Inside a transformer cabinet, a slotted screen rests on a support in each corner, fixed to the side panels. Datum: the panel's inner face, in line with the screen's corner screw and level with the screen's underside.
- The M6 thread-forming screw comes down from above, 22 mm in from the panel, and is tightened to 5 N m. The four screws are also the screen's only earth connection.
- Each support carries a quarter of the 2.3 kg screen, about 6 N.
- Toward the cabinet's middle, the screen's downturned lip begins 23 mm from the screw. The other way, the panel's flange is 20 mm off.
- With the screen out, a hoist lifts the core and coils straight up. They pass within 9 mm of the panel and, at the rear, within 28 mm of the screw.
- Only the screw's head can be reached in service.
- Each support must sit at its right place without measuring.
- Four a cabinet, 4,800 a year, indoors.

At 4,800 a year a small die pays. Strip 30 mm wide and 2 mm thick, in DC01 steel, is pierced, collared and cropped in one die, then folded to an angle. The angle is spot-welded to its panel and powder-coated with it.

Four short brackets are used because a ledge along the panel would stand in the way of the core and coils. At 15 mm either side of the screw, each leaves 8 mm to the screen's lip and at least 13 mm to the load on the hoist.

The shelf is 34 mm long, which leaves 12 mm beyond the screw's centre. A 2 mm collar drawn downward round the 5.4 mm pilot hole gives four turns of M6 thread with the sheet, so nobody has to hold a nut underneath.

The 25 mm leg lies flat on the panel for welding. Its 4 mm hole takes the die's pilot first and the welding jig's pin afterwards, which sets the bracket's place. It could still turn on one round pin, so the jig also needs a straight stop along the leg's edge.

The part in build123d (millimetres):

```python
"""Screen bracket. An angle with its back on x = 0, spot-welded inside a side, and its shelf on z = 0."""

from build123d import *

LID_SIZE = 508
LID_PLAY = 0.5  # between each side lip and its panel
COVER_T = 1.5  # covers and lid
SIDE_T = 2  # side panels and base
PANEL_R = 2  # inside radius of every fold
BODY_X = LID_SIZE / 2 - COVER_T - LID_PLAY  # outer face of a side panel
LEG_X = BODY_X - SIDE_T  # inner face of a side panel, from the cabinet's middle
SCREEN_SCREW_PITCH = 456  # both ways
SCREEN_BRACKET = (30, 34, 25)  # width, shelf and leg; in the corners, so that core and coils lift out between them
SCREEN_BRACKET_HOLE = (4, 15)  # in its leg, and so far down: for the die's pilot and the welding jig's pin
PILOT_D = 5.4  # for DIN 7500 screws, which roll their thread through the paint and so earth each panel
COLLAR_H = 2  # drawn inward round each pilot hole; with the sheet it gives four turns of thread
DOWN = (0, 0, -1)
LEFT = (-1, 0, 0)
ON_FLOOR = (Align.CENTER, Align.CENTER, Align.MIN)


def bent(points, thickness, radius):
    """Section of a strip that follows a middle line, with the given inside radius at each corner."""
    with BuildSketch() as section:
        with BuildLine():
            FilletPolyline(points, radius=radius + thickness / 2)
        trace(line_width=thickness)
    return section.sketch


(width, shelf, leg), mid = SCREEN_BRACKET, SIDE_T / 2
section = bent([(mid, -leg), (mid, -mid), (shelf, -mid)], SIDE_T, PANEL_R)
with BuildPart() as bracket:
    extrude(Plane.XZ * section, amount=width / 2, both=True)
    with Locations(Plane((LEG_X - SCREEN_SCREW_PITCH / 2, 0, -SIDE_T), z_dir=DOWN)):
        Cylinder((PILOT_D + SIDE_T) / 2, COLLAR_H, align=ON_FLOOR)
        Hole(PILOT_D / 2, SIDE_T + COLLAR_H)
    with Locations(Plane((0, 0, -SCREEN_BRACKET_HOLE[1]), z_dir=LEFT)):
        Hole(SCREEN_BRACKET_HOLE[0] / 2, SIDE_T)

result = bracket.part
```
